Four RJ45 sockets share one plastic block, and this part screens the block and earths the plugs to the circuit board. Sizes are in mm: x from the block's middle, y forward from its locating pegs, z from 0.4 above a 1.6 thick board. The block measures 58.4 x 20.56, from z 0.22 to 13.03, with all edges of its top and front faces chamfered 0.2, and with pads under both ends at z -0.2, y -1.8 to 3. At the rear its end faces step in to x = ±29.03 behind y -6.3. The mouths, 12 x 6.95, are centred at x = ±6.985 and ±20.955, z 7, with latch slots below them and side grooves 13.05 apart and 2.6 high. A plug's screen is 11.68 wide and surely bare from 1.7 to 4.2 behind the face. Earth holes of 1.6 lie at x ±29.4, y 4.57, and at x 0 and ±13.97, y -10.4. It must go on after the block is filled from the rear, and stay on without solder. The yearly need is 500,000.

One piece of 0.2 brass C260, stamped in a progressive die and nickel plated, can be both screen and spring. It slides on from the front and closes behind the filled block.

The rear panel hangs on five bridges between four slots, so it folds by hand force on a fixed line. Its end flaps pass outside the stepped ends of the sides, where a lance catches in each flap's window. Two clips fold under the block's pads.

Each mouth has two fingers, 2 wide, bent from the front panel. They crest 11.4 apart, so a centred plug presses each back by (11.68 - 11.4) / 2 = 0.14. The crests lie 3.7 behind the face, inside the bare zone. The tips turn away from the plug.

Five pins, 1.2 wide, enter the earth holes. Ribs 0.15 high stiffen them, since flat 0.2 sheet would bend easily on the way in.

The model, in FreeCAD:

```python
"""Shield."""

import FreeCAD as App
import Part
from FreeCAD import Vector
from math import cos, radians, sin

LENGTH, DEPTH, HEIGHT = 59, 21, 13.25
FACE = DEPTH / 2
PORT_PITCH = 13.97
PORTS = [(i - 1.5) * PORT_PITCH for i in range(4)]
DIVIDERS = [-PORT_PITCH, 0, PORT_PITCH]
SEAT_Z = -0.4  # top of the host board
MOUTH_Z = 7
PIN_W, PIN_R, REAR_PIN_Z, SIDE_PIN_Y, SIDE_PIN_Z = 1.2, 0.55, -4.5, 4.57, -4.2
SHEET, BEND_R, BEND_K = 0.2, 0.25, 0.43
SETBACK = SHEET + BEND_R
FLAT_X, FLAT_Y, FLAT_Z = LENGTH / 2 - SETBACK, FACE - SETBACK, HEIGHT - SETBACK  # where the bends begin
RELIEF, SEAM, CORNER_R = 0.3, 0.15, 0.1
WINDOW_W, WINDOW_H = 12.7, 7.5
WINDOW_LATCH_W, WINDOW_LATCH_Z, WINDOW_KEY_W = 7.4, 1.6, 5.1
FINGER_W, FINGER_X, FINGER_L, FINGER_ANGLE = 2, 6.6, 3.3, 82.2
FINGER_TIP_L, FINGER_TIP_ANGLE = 0.5, 25
LIP_X, LIP_L, LIP_Z = 28.6, 2.3, -0.15
SLOT_L, SLOT_DROP = 12.4, 0.25  # the drop lets the fold settle on the housing's edge
REAR_Z, EAR_X, EAR_Z = 1, 27.8, 0.45
FLAP_L, FLAP_Y, REAR_FLAP_L = 2.3, 2.75, 2.6
SEAM_Z = FLAT_Z - FLAP_L - SEAM
SIDE_TOP, SIDE_Z, HEEL_Y = 12.95, 0.2, -5.7
CLIP_Y, CLIP_Z, CLIP_L = (-1.5, 3), SEAT_Z + SETBACK, 0.7
STEP_Y, STEP_L, STEP_ANGLE = -6.6, 0.42, 25
STEP_RUN = (2 * BEND_R + SHEET) * sin(radians(STEP_ANGLE)) + STEP_L * cos(radians(STEP_ANGLE))
TONGUE_L = 2.7
LOCK_Y, LOCK_Z, LOCK_W, LOCK_H = -8.6, 2.6, 1.2, 1.4
LANCE_L, LANCE_W, LANCE_RISE, LOCK_PLAY = 0.8, 0.9, 18, 0.04
LANCE_Y = LOCK_Y + LOCK_W / 2 - LOCK_PLAY - LANCE_L / 2  # its tip stands at the window's front edge
LANCE_AT = App.Placement(Vector(-LOCK_Z, STEP_Y - STEP_RUN - LANCE_Y, 0), App.Rotation(Vector(0, 0, 1), 180))  # on the tongue
RIB_W, RIB_H, RIB_END, REAR_RIB_L, SIDE_RIB_L = 0.6, 0.15, 0.35, 6.2, 4.8
REAR_RIBS = [App.Placement(Vector(x, FLAT_Z - REAR_PIN_Z - RIB_END - REAR_RIB_L / 2, 0), App.Rotation(Vector(0, 0, 1), 90))
             for x in DIVIDERS]
SIDE_RIB = App.Placement(Vector(-SIDE_PIN_Z - RIB_END - SIDE_RIB_L / 2, FLAT_Y - SIDE_PIN_Y, 0), App.Rotation())


def moved(shape, at):
    """A copy of the shape, carried to a place."""
    shape = shape.copy()
    shape.Placement = at * shape.Placement
    return shape


def rounded(sheet, radius):
    """Sheet with its corners rounded."""
    return sheet.makeFillet(radius, [e for e in sheet.Edges if e.BoundBox.ZLength > SHEET / 2])


def patch(left, right, low, high):
    """A rectangle of sheet."""
    return Part.makeBox(right - left, high - low, SHEET, Vector(left, low, 0))


def band(width, low, high, x=0):
    """A rectangle of sheet about x, between two heights."""
    return patch(x - width / 2, x + width / 2, low, high)


def strip(low, high, length):
    """A plain panel between two places on its bend line."""
    return patch(low, high, 0, length)


def outline(*points):
    corners = [Vector(x, y, 0) for x, y in points]
    return Part.Face(Part.makePolygon(corners + corners[:1])).extrude(Vector(0, 0, SHEET))


def pin(x, low, length):
    """An earth pin with rounded corners."""
    return rounded(band(PIN_W, low, low + length, x), PIN_R)


def front_panel():
    """Half of the front, in x and z."""
    window = band(WINDOW_W, MOUTH_Z - WINDOW_H / 2, MOUTH_Z + WINDOW_H / 2).multiFuse([
        band(WINDOW_LATCH_W, WINDOW_LATCH_Z, MOUTH_Z),
        band(WINDOW_KEY_W, LIP_Z, MOUTH_Z),
        band(2 * FINGER_X, MOUTH_Z - FINGER_W / 2 - RELIEF, MOUTH_Z + FINGER_W / 2 + RELIEF),
    ]).removeSplitter()
    window = rounded(window, CORNER_R)
    panel = patch(0, FLAT_X, LIP_Z + SETBACK, FLAT_Z)
    for x in PORTS[2:]:
        panel = panel.cut(window.translated(Vector(x, 0, 0)))
    return panel


def rear_panel():
    """Half of the rear with its earth pins, in x and the drop from its fold."""
    panel = patch(0, FLAT_X, 0, FLAT_Z - REAR_Z).fuse(patch(EAR_X, FLAT_X, 0, FLAT_Z - EAR_Z))
    for x in DIVIDERS[1:]:
        panel = panel.fuse(pin(x, FLAT_Z - REAR_PIN_Z - HEIGHT, HEIGHT))
    for x in PORTS[2:]:
        panel = panel.cut(band(SLOT_L, 0, SLOT_DROP, x))
    return panel


def side_panel():
    """A side with its earth pin, drawn in y and z, then laid with its front edge on the bend line."""
    panel = outline(
        (FLAT_Y, SIDE_Z), (FLAT_Y, SIDE_TOP), (FLAP_Y + SIDE_TOP - SEAM_Z - FLAP_L + SEAM, SIDE_TOP),
        (FLAP_Y - FLAP_L + SEAM, SEAM_Z), (STEP_Y, SEAM_Z), (STEP_Y, EAR_Z), (HEEL_Y, EAR_Z), (HEEL_Y, SEAT_Z),
        (CLIP_Y[0], SEAT_Z), (CLIP_Y[0], CLIP_Z), (CLIP_Y[1], CLIP_Z), (CLIP_Y[1], SIDE_Z),
    ).fuse(pin(SIDE_PIN_Y, SIDE_PIN_Z, MOUTH_Z))
    for y in (CLIP_Y[0] - RELIEF / 2, CLIP_Y[1] + RELIEF / 2):
        panel = panel.cut(band(RELIEF, SEAT_Z, CLIP_Z + RELIEF, y))
    return panel.rotated(Vector(0, 0, 0), Vector(1, -1, 0), 180).translated(Vector(0, FLAT_Y, SHEET))


def top_flap():
    """In y and the drop from its fold."""
    return outline((SEAM - FLAT_Y, 0), (FLAP_Y, 0), (FLAP_Y - FLAP_L, FLAP_L), (SEAM - FLAT_Y + FLAP_L, FLAP_L))


def rear_flap():
    """With the window of the lock, in z and the reach from its fold."""
    panel = outline((EAR_Z, 0), (FLAT_Z - SEAM, 0), (FLAT_Z - SEAM - REAR_FLAP_L, REAR_FLAP_L), (EAR_Z, REAR_FLAP_L))
    y = FLAT_Y + LOCK_Y
    return panel.cut(band(LOCK_H, y - LOCK_W / 2, y + LOCK_W / 2, LOCK_Z))


def bridges(cut, end):
    """The stretches of a long bend that remain between its cut-outs at the ports."""
    xs = [0, *[x + side * cut / 2 for x in PORTS[2:] for side in (-1, 1)], end]
    return list(zip(xs[::2], xs[1::2]))


def flanges(closed=True):
    """Half of the shield as edge flanges: name, parent, edge (x, y, turn), stretches that are bent, angle, panel.

    A panel's x runs along its bend, y away from it and z inward. Until the shield is fitted,
    its rear and its clips are open and its sides are splayed to clear the housing.
    """
    shut, splayed = (90, 90) if closed else (0, 89)
    tongue, finger = (-SEAM_Z, -EAR_Z), (-FINGER_W / 2, FINGER_W / 2)
    table = [
        ("top", "front", (0, FLAT_Z, 0), [(0, FLAT_X)], 90, strip(0, FLAT_X, 2 * FLAT_Y)),
        ("lip", "front", (0, LIP_Z + SETBACK, 180), [(-b, -a) for a, b in bridges(WINDOW_KEY_W, LIP_X)], 90, strip(-LIP_X, 0, LIP_L)),
        ("side", "front", (FLAT_X, 0, -90), [(-FLAT_Z, -SETBACK)], splayed, side_panel()),
        ("step", "side", (0, FLAT_Y - STEP_Y, 0), [tongue], STEP_ANGLE, strip(*tongue, STEP_L)),
        ("tongue", "step", (0, STEP_L, 0), [tongue], -STEP_ANGLE, strip(*tongue, TONGUE_L)),
        ("clip", "side", (-CLIP_Z, FLAT_Y, -90), [CLIP_Y], shut, strip(*CLIP_Y, CLIP_L)),
        ("top flap", "top", (FLAT_X, FLAT_Y, -90), [(SEAM - FLAT_Y, FLAP_Y)], 90, top_flap()),
        ("rear", "top", (0, 2 * FLAT_Y, 0), bridges(SLOT_L, FLAT_X), shut, rear_panel()),
        ("rear flap", "rear", (FLAT_X, FLAT_Z, -90), [(EAR_Z, FLAT_Z - SEAM)], 90, rear_flap()),
    ]
    for k, (x, side) in enumerate((x, side) for x in PORTS[2:] for side in (-1, 1)):
        table += [(f"finger {k}", "front", (x + side * FINGER_X, MOUTH_Z, side * 90), [finger], FINGER_ANGLE, strip(*finger, FINGER_L)),
                  (f"tip {k}", f"finger {k}", (0, FINGER_L, 0), [finger], FINGER_TIP_ANGLE, strip(*finger, FINGER_TIP_L))]
    return table


def allowance(angle):
    return radians(abs(angle)) * (BEND_R + BEND_K * SHEET)


def bend(edge, stretches, angle):
    """The metal of a bend, and the place in which the sheet goes on. A square bend that is still open lies flat."""
    if angle == 0:
        flat = [moved(strip(a, b, allowance(90)), edge) for a, b in stretches]
        return flat, edge * App.Placement(Vector(0, allowance(90), 0), App.Rotation())
    pivot = Vector(0, 0, SETBACK if angle > 0 else -BEND_R)
    axis = Vector(1 if angle > 0 else -1, 0, 0)
    arcs = []
    for a, b in stretches:
        profile = Part.Face(Part.makePolygon([
            Vector(a, 0, 0), Vector(b, 0, 0), Vector(b, 0, SHEET), Vector(a, 0, SHEET), Vector(a, 0, 0)]))
        arcs.append(moved(profile.revolve(pivot, axis, abs(angle)), edge))
    turned = App.Placement(Vector(0, 0, 0), App.Rotation(Vector(1, 0, 0), angle), pivot)
    return arcs, edge * turned


def add_rib(shield, at, length):
    """Press a rib outward into the sheet."""
    r, x = RIB_W / 2, (length - RIB_W) / 2
    slot = Part.Wire([
        Part.LineSegment(Vector(-x, -r, -RIB_H), Vector(x, -r, -RIB_H)).toShape(),
        Part.Arc(Vector(x, -r, -RIB_H), Vector(x + r, 0, -RIB_H), Vector(x, r, -RIB_H)).toShape(),
        Part.LineSegment(Vector(x, r, -RIB_H), Vector(-x, r, -RIB_H)).toShape(),
        Part.Arc(Vector(-x, r, -RIB_H), Vector(-x - r, 0, -RIB_H), Vector(-x, -r, -RIB_H)).toShape(),
    ])
    rib = Part.Face(slot).extrude(Vector(0, 0, SHEET))
    crest = min(rib.Faces, key=lambda face: face.CenterOfMass.z)
    rib = rib.makeChamfer(RIB_H, crest.Edges)
    inner = at * App.Placement(Vector(0, 0, SHEET), App.Rotation())
    return shield.fuse(moved(rib, at)).cut(moved(rib, inner))


closed = True

place = {"front": App.Placement(Vector(0, FACE, 0), App.Rotation(Vector(1, 0, 0), 90))}  # its normal points to the rear
pieces = []
for name, parent, (x, y, turn), stretches, angle, panel in flanges(closed):
    edge = place[parent] * App.Placement(Vector(x, y, 0), App.Rotation(Vector(0, 0, 1), turn))
    arcs, place[name] = bend(edge, stretches, angle)
    pieces += [*arcs, moved(panel, place[name])]
shield = moved(front_panel(), place["front"]).multiFuse(pieces).removeSplitter()

# lance that locks the rear flap
lance_at = place["tongue"] * LANCE_AT
lance = Part.makeBox(LANCE_W, LANCE_L, SHEET, Vector(-LANCE_W / 2, 0, -SHEET / 2))
raised = App.Placement(Vector(0, -LANCE_L / 2, SHEET / 2), App.Rotation(Vector(1, 0, 0), -LANCE_RISE))
shield = shield.cut(moved(band(LANCE_W, -LANCE_L / 2, LANCE_L / 2), lance_at))
shield = shield.fuse(moved(lance, lance_at * raised))

# ribs that stiffen the pins
shield = add_rib(shield, place["side"] * SIDE_RIB, SIDE_RIB_L)

half = shield.common(Part.makeBox(LENGTH, 2 * DEPTH, 4 * HEIGHT, Vector(0, -DEPTH, -2 * HEIGHT)))
result = half.fuse(half.mirror(Vector(0, 0, 0), Vector(1, 0, 0))).removeSplitter()

# the middle rib lies across the plane of symmetry
for at in REAR_RIBS:
    result = add_rib(result, place["rear"] * at, REAR_RIB_L)

Part.show(result)
```
